An optical module, 18.35 mm wide, needs a lower cover that closes its housing at z 4.25 (z from the cover's outer face, x from the tip), 200,000 a year. The upper half has two toes from x 10.3 (1.1 thick) to 11.6 (0.9), over 8.35 off centre; two countersunk M2 screws (3 mm heads) come through at x 55.4, 6.8 off centre; both halves hold the cage's latch flaps at x 33.8 and a hexagonal cable flange (6 x 1.15) at x 66.75 under 90 N. Behind the flange they hold the soft collar of the cable's boot (8 x 6 x 1.3) at x 69.25, and 0.6 mm gaskets in the upper half's grooves, 0.45 deep, press on the seam. Above lie a board (underside z 2.25) and a 9 mm square thermal pad at x 20, squeezed from 2 to 1.5; a slider of 0.4 mm strip has side lugs at x 63 to 66, down to z 0.6, which travel 2 mm back, then pull with 30 N; outside goes a 28.4 x 15 mm label.

The cover has to hook, locate and stop things without machining, so it is a nickel-plated zinc die casting. Tongues at the nose slide over the toes on a matching wedge with 0.03 mm of play, and the screws then need to hold only the rear. Their heads lie 0.3 below the face.

The floor under the board is 1 mm thick, and 0.9 over the label. Under the thermal pad a 10.5 mm square recess goes down to z 0.75, which sets the gap of 1.5. The label's recess, 0.1 deep, overlaps it and leaves 0.65 mm there.

Each stop groove is 5 mm long for a lug of 3, so its ends set the 2 mm of travel. At 15 N a lug bears on about 0.6 x 0.4 mm, or 62 MPa, well within zinc's strength. A 0.3 mm ramp at the groove's front leads the lug in as the cover swings shut.

The model, in CadQuery:

```python
"""Bottom shell."""

import math
import cadquery as cq

WIDTH, HEIGHT, HEAD_X = 18.35, 8.5, 52.5  # the upper half's thick head stands 48.2 or more from its stop face
STOP_X = 4.2
SHOULDER_X = STOP_X + 29.6  # latch shoulders
CARD_Z = 2.25
SIDE = WIDTH / 2
SEAM = HEIGHT / 2
LENGTH = 71
NOSE_X = 8.1
LEAD_IN = 0.3
EDGE_R = 0.3
LIP_X, LIP_W, LIP_T, LIP_R = 2.3, 13.7, 0.65, 0.8
STEP_X, STEP_H = 59.6, 1.5
HOOK_X, HOOK_Y, HOOK_GAP = 11.6, 8.35, 0.3
SCREW_X, SCREW_Y, SCREW_HEAD, SCREW_SINK, SINK_D = 55.4, 6.8, 3, 0.3, 3.6
LABEL_X, LABEL_L, LABEL_W, LABEL_R, LABEL_RIM = 32.5, 28.4, 15, 1.2, 0.2
LABEL_SINK = 0.1
WALL, NOSE_WALL, DRAFT, CORE_DRAFT, CORNER_R, PLAY, GAP = 1, 1.4, 1, 2.5, 0.4, 0.1, 0.05
TOE_L, TOE_T, TONGUE_Z = 1.3, 0.9, 1.9  # the hooks' toes grip two tongues of the bottom shell
TOE_RISE, TOE_PLAY = 0.2, 0.03  # toe and tongue are wedges, which draw the seam shut; the nickel fills their play
SCREW_D = 2
SCREW_RIM = 0.1
SEAT_XS, SEAT_YS, LEDGE = (25.4, 53.2), (7.8, 6.4), 0.9  # the board's seat narrows past the latch
BOSS_Y, BAY_XS, BAY_YS = 3.9, (57.6, 68.4), (5.8, 7.6)  # room between the screws, and cored bays behind them
SLOT_L, SLOT_Y = 1.5, 4.4  # slots whose draft pinches the boot's soft collar, and just clears the crimp flange
COLLAR_X = LENGTH - WALL - SLOT_L / 2
FLANGE_X = COLLAR_X - WALL - SLOT_L
SHIELD_L, PORT_D = 2, 2.4  # the port is a waveguide, cut off below 70 GHz
SHIELD_X = FLANGE_X - SLOT_L / 2 - SHIELD_L
STRIP, STROKE, SLIDE_PLAY = 0.4, 2, 0.2
GROOVE_Z = 1.4
DIP, DIP_X, DIP_ANGLE = 0.9, 38.2, 25  # each arm dips to let a flap of the cage behind the shoulder
CREST_L, TIP_H, RAMP_ANGLE = 1, 2, 35  # its ramp lies in a notch of the shoulder and lifts the flap flush
TUCK_L = STROKE + 1  # its tip runs in a pocket between the shells, so that it can't splay
LEAD_OUT = 0.4  # the shoulder's edge is bevelled, so that a lifted flap rides off it
BRIDGE_X = 61
LUG_X, LUG_L, LUG_H = 63, 3, 1  # stop lugs
EAR_X = 69.4
EAR_IN = 0.6
ARM_Y = SIDE - GAP - STRIP / 2
GROOVE_Y, DIP_Y = ARM_Y - STRIP / 2 - PLAY, ARM_Y - DIP
RAMP_X, RAMP_RUN = SHOULDER_X - SLIDE_PLAY, 1 / math.tan(math.radians(RAMP_ANGLE))
CREST_X, DIP_END = RAMP_X - DIP * RAMP_RUN, DIP_X + DIP / math.tan(math.radians(DIP_ANGLE))
TUCK_X = CREST_X - CREST_L - DIP * RAMP_RUN
TIP_X = TUCK_X - TUCK_L
BOOT_D = 5.6
NECK_D = 3.75
PAD_X, PAD_R = 20, 1
PAD_GAP = 1.5
PAD_ROOM = 10.5


def stepped(xs, ys):
    """Corners of an outline, symmetric about x, whose half width is ys[k] from xs[k] to xs[k + 1]."""
    half = [(x, y) for k, y in enumerate(ys) for x in xs[k:k + 2]]
    return [(x, -y) for x, y in half] + half[::-1]


def prism(corners, z0, z1, angle=0, r=0, floor=False):
    """An outline at z0, drawn out to z1 with draft; r rounds its corners and, in a pocket, its floor."""
    up, pull = cq.Vector(0, 0, 1), cq.Vector(0, 0, z1 - z0)
    inset = abs(z1 - z0) * math.tan(math.radians(angle))
    near = [cq.Vector(x, y, z0) for x, y in corners]  # counterclockwise
    far = []
    for before, corner, after in zip(near[-1:] + near[:-1], near, near[1:] + near[:1]):
        u, v = (corner - before).normalized(), (after - corner).normalized()
        far.append(corner + pull + up.cross(u + v) * (inset / (1 + u.dot(v))))
    sides = [[near[k - 1], near[k], far[k], far[k - 1]] for k in range(len(near))]
    faces = [cq.Face.makeFromWires(cq.Wire.makePolygon(points, close=True)) for points in [near, far, *sides]]
    body = cq.Workplane(obj=cq.Solid.makeSolid(cq.Shell.makeShell(faces)))
    if r:
        body = body.edges("not >Z" if floor else "not #Z").fillet(r)
    return body


def pair(x0, x1, y0, y1, *sizes, **more):
    """A rectangular prism on each side."""
    one = prism([(x0, y0), (x1, y0), (x1, y1), (x0, y1)], *sizes, **more)
    return one.mirror("XZ", union=True)


def side_view(corners):
    """An outline in x and z, drawn across the module."""
    return cq.Workplane("XZ").polyline(corners).close().extrude(WIDTH, both=True)


def on_both_sides(corners, y):
    """An outline in x and z, drawn outward from y on each side."""
    return side_view(corners).translate((0, y + WIDTH, 0)).mirror("XZ", union=True)


def seat(inset):
    """The steps of the board's seat, moved inward."""
    return [x - inset for x in SEAT_XS], [y - inset for y in SEAT_YS]


def waist(xs, ys):
    """A shell's outline between the lips: latch pockets, guide grooves and room for the slider's ears."""
    corners = stepped([*xs, SHOULDER_X, DIP_END + STROKE + EDGE_R, EAR_X - STRIP, LENGTH],
                      [*ys, GROOVE_Y - DIP, GROOVE_Y, GROOVE_Y - EAR_IN])
    for side in (-1, 1):
        k = corners.index((SHOULDER_X, side * SIDE))
        corners[k:k + 1] = [(SHOULDER_X, side * (SIDE - LEAD_OUT)), (SHOULDER_X - LEAD_OUT * RAMP_RUN, side * SIDE)][::side]
    return corners


def hollows(z0, z1):
    """What both shells leave free, from z0 to the floor at z1: room, anchor slots, notches for the arms' ends and cable passage."""
    xs, ys = seat(LEDGE)
    room = stepped([NOSE_X + NOSE_WALL, *xs, SHIELD_X], [*ys, BOSS_Y])
    slots = [stepped([x - SLOT_L / 2, x + SLOT_L / 2], [SLOT_Y]) for x in (FLANGE_X, COLLAR_X)]
    heights = SEAM - TIP_H / 2 - SLIDE_PLAY, SEAM + TIP_H / 2 + SLIDE_PLAY
    notches = [pair(TUCK_X - SLIDE_PLAY, DIP_X, GROOVE_Y - DIP, WIDTH, *heights),
               pair(TIP_X - STRIP, TUCK_X, GROOVE_Y - DIP, DIP_Y + STRIP / 2 + PLAY, *heights)]
    passage = [cq.Workplane("YZ", origin=(start, 0, SEAM)).circle(d / 2).extrude(end - start)
               for d, start, end in ((PORT_D, BRIDGE_X, FLANGE_X), (NECK_D + 2 * PLAY, FLANGE_X, COLLAR_X), (BOOT_D, COLLAR_X, LENGTH + 1))]
    return [prism(room, z0, z1, CORE_DRAFT, CORNER_R, floor=True),
            *[prism(slot, SEAM, z1, CORE_DRAFT, CORNER_R, floor=True) for slot in slots], *notches, *passage]


def stop_grooves():
    """Their ends meet the slider's lugs and set its travel; a ramp leads each lug in as the shell closes."""
    end, floor = LUG_X + LUG_L + STROKE, GROOVE_Z - LUG_H
    return on_both_sides([(LUG_X - LEAD_IN, GROOVE_Z), (LUG_X, GROOVE_Z - LEAD_IN), (LUG_X, floor), (end, floor), (end, GROOVE_Z)], GROOVE_Y)


wall_x, wedge_z = HOOK_X + HOOK_GAP, TOE_T + TOE_PLAY
xs, ys = [LIP_X, NOSE_X, HOOK_X - TOE_L + CORNER_R], [LIP_W / 2, HOOK_Y - PLAY, SIDE]
profile = [(LIP_X, LEAD_IN), (LIP_X + LEAD_IN, 0), (STEP_X, 0), (STEP_X + STEP_H, -STEP_H), (LENGTH + 1, -STEP_H), (LENGTH + 1, SEAM),
           (wall_x, SEAM), (wall_x, TONGUE_Z), (NOSE_X + CORNER_R, TONGUE_Z), (NOSE_X + PLAY, LIP_T), (LIP_X, LIP_T)]
toe_room = [(NOSE_X, -1), (wall_x, -1), (wall_x, wedge_z), (HOOK_X, wedge_z), (HOOK_X - TOE_L, wedge_z + TOE_RISE), (NOSE_X, wedge_z + TOE_RISE)]

shell = (
    prism(stepped([*xs, LENGTH], ys), GROOVE_Z, -STEP_H - 1, DRAFT)
    .union(prism(waist(xs, ys), GROOVE_Z, SEAM + 1, DRAFT))
    .intersect(side_view(profile))
)
shell = shell.edges("|Y").filter(lambda e: e.Center().x > HEAD_X and e.Center().z < PLAY).fillet(CORNER_R)
shell = shell.edges().filter(lambda e: abs(e.Center().y) > SIDE - PLAY and e.Center().z < PLAY and e.Length() > STEP_H).fillet(EDGE_R)
shell = shell.edges().filter(lambda e: abs(e.Center().x - NOSE_X) < GAP and abs(abs(e.Center().y) - LIP_W / 2) < GAP).fillet(LIP_R)
shell = shell.cut(on_both_sides(toe_room, HOOK_Y - PLAY))
# The seat takes the thickest board; the thermal pad presses any board up against the upper half
shell = shell.cut(prism(stepped([NOSE_X, *SEAT_XS], SEAT_YS), CARD_Z - PLAY, SEAM + 1, -DRAFT, EDGE_R))
for hollow in hollows(SEAM, WALL):
    shell = shell.cut(hollow)
shell = shell.cut(pair(*BAY_XS, *BAY_YS, SEAM, WALL, CORE_DRAFT, CORNER_R, floor=True))
shell = shell.cut(prism(stepped([PAD_X - PAD_ROOM / 2, PAD_X + PAD_ROOM / 2], [PAD_ROOM / 2]), WALL + CORNER_R, CARD_Z - PAD_GAP, r=PAD_R))
shell = shell.cut(stop_grooves())
label = (
    cq.Workplane("XY", origin=(LABEL_X, 0, 0))
    .rect(LABEL_L + 2 * LABEL_RIM, LABEL_W + 2 * LABEL_RIM)
    .extrude(LABEL_SINK)
    .edges("|Z")
    .fillet(LABEL_R + LABEL_RIM)
)
shell = shell.cut(label)
cone_z = SCREW_SINK + SCREW_RIM - (SINK_D - SCREW_HEAD) / 2
hole_r, sink_r = SCREW_D / 2 + PLAY, SINK_D / 2
screw_hole = (
    cq.Workplane("XZ")
    .polyline([(0, -1), (sink_r, -1), (sink_r, cone_z), (hole_r, cone_z + sink_r - hole_r), (hole_r, cone_z + SEAM), (0, cone_z + SEAM)])
    .close()
    .revolve(360, (0, 0, 0), (0, 1, 0))
)
for y in (-SCREW_Y, SCREW_Y):
    shell = shell.cut(screw_hole.translate((SCREW_X, y, 0)))

result = shell
```
